- Seals the joint between a sweeper's roller housing and its removable dirt hopper, so that dust and suction don't escape.
- Datum: machine centre line and the floor.
- The housing's rear flange is flat. Its sides lie 198 to 213 mm from the centre line and 34 to 188 mm up; a top strip joins them from about 176 mm up.
- The closed hopper's front wall stands 7 mm from the flange. Its mouth is 384 mm wide and open at the top.
- A rubber lip on that wall ends 200 mm from the centre line, below 52 mm, and must pass freely.
- The hopper, and the lip with it, can sit up to 6 mm to either side.
- A soft roof gasket lies over the joint, its underside 186.5 mm up.
- The hopper arrives nearly square to the flange, often. This seal may push back with 15 N at most.
- 200 a year.

What decides this seal is the 7 mm gap, which varies with a moulded hopper, and a push of no more than 15 N. Soft open-cell foam, 10 mm thick and squeezed by 3 mm, follows such a wall. At about 2.5 kPa the two legs press with 2 × (12 × 135 + 6 × 19) × 0.0025 = 9 N.

The shape is an upside-down U, die cut in one piece from self-adhesive sheet. That leaves no joints to leak at the upper corners.

The legs are 12 mm wide and start 201 mm from the centre line, 1 mm outside the rubber lip of a centred hopper. They run from 35 mm up, and out to the flange's edge at 213 mm.

With the hopper 6 mm to one side the lip reaches 206 mm, and would strike a straight leg by 5 mm. Up to a height of 54 mm the legs' inner edges are therefore cut back to 207 mm, which leaves 6 mm of foam beside the lip. The price is an opening at each leg's foot, between lip and foam: 7 mm wide with a centred hopper, and up to 13 mm on one side with the hopper off centre. A little dust and suction can escape there.

Over the mouth there is no hopper wall to press on. The top bar therefore reaches up to 189 mm, 1 mm past the flange, and meets the roof gasket with 2.5 mm of overlap. Its lower edge, at 177 mm, stays above the housing's outlet.

Soft foam this thick is cut to about ±1 mm, so a bar that ends at 187 mm, with 0.5 mm of overlap, could leave a gap of 0.5 mm along the mouth.

CAD program (CadQuery, mm):

```python
"""Rear seal. Soft open-cell foam, 2.5 kPa as squeezed. It frames the hopper's mouth at the top and sides. Drawn lying down: x runs from the centre line, y up from the floor, and z from the flange toward the hopper."""

import cadquery as cq

TUNNEL_X = 197
TUNNEL_T = 1
TUNNEL_FLANGE = (34, 188)
TUNNEL_OUT = TUNNEL_X + TUNNEL_T
REAR_SEAL = (12, 10, 177)
LIP_NOTCH = (6, 54)  # width, upper end: the hopper's rubber lip passes here, up to 6 off centre


def both_sides(half):
    """A whole plan from its right half."""
    return half + [(-x, y) for x, y in half[::-1]]


(w, t, top), x, low = REAR_SEAL, TUNNEL_OUT + 3, TUNNEL_FLANGE[0] + 1
notch = [(x, LIP_NOTCH[1]), (x + LIP_NOTCH[0], LIP_NOTCH[1]), (x + LIP_NOTCH[0], low)]
seal = (
    cq.Workplane("XY")
    .polyline(both_sides([(x, top), *notch, (x + w, low), (x + w, top + w)]))
    .close()
    .extrude(t)
)
# inner corners, then outer corners
seal = seal.edges("|Z").filter(lambda e: abs(e.Center().y - top) < 0.01).fillet(3)
seal = seal.edges("|Z").filter(lambda e: abs(e.Center().y - top - w) < 0.01).fillet(5)

result = seal
```
